We need the body that carries a bought brush sleeve, 398 mm long with a 38.2 mm bore, in a floor-cleaning robot. The sleeve is glued on. At each end a plastic plug with a spigot 14.5 mm long, 35.04 mm across at the rim, is glued in and links the body to its bearings; the inner faces of the two plugs' rims are 398.2 mm apart. It runs at 1,200 rpm with a torque of up to 1.8 N m, and may see 100 N across its middle when the deck rides over an edge. It gets damp. 2,000 a year.

The sleeve and plugs ask for a straight tube, and a common size comes close enough to need no turning. Aluminium 6063-T6 tube of 38.1 × 1.5 mm fits the sleeve and has a bore of 35.1 mm, which leaves a thin gap for glue round the plugs. It doesn't rust, and it only has to be sawn to 398.2 mm. But the sleeve leaves just 0.1 mm across and the plugs 0.06 mm. Extruded tube varies by more than that, and drawn tube from stock may too, so it must be drawn to order, at most 38.15 mm outside and at least 35.1 mm inside.

The loads are small for it. With 100 N in the middle it bends by 0.07 mm, and 1.8 N m gives less than 1 MPa of shear. A solid bar would only add weight to a part that must start and stop, while this tube weighs about 185 g.

There are no holes, slots or threads. The plugs do the driving and centring, so the saw cuts are the only machining, and their length sets the distance between the plugs.

The part in FreeCAD (millimetres):

```python
"""Roller core."""

import FreeCAD as App
import Part
from FreeCAD import Vector

ROLLER_END = 201.6


def ring(outer, bore, start, end):
    base = Vector(0, 0, start)
    solid = Part.makeCylinder(outer / 2, end - start, base)
    return solid.cut(Part.makeCylinder(bore / 2, end - start, base))


CORE_D, CORE_WALL, CORE_END = 38.1, 1.5, ROLLER_END - 2.5

core = ring(CORE_D, CORE_D - 2 * CORE_WALL, -CORE_END, CORE_END)

result = core
Part.show(result)
```
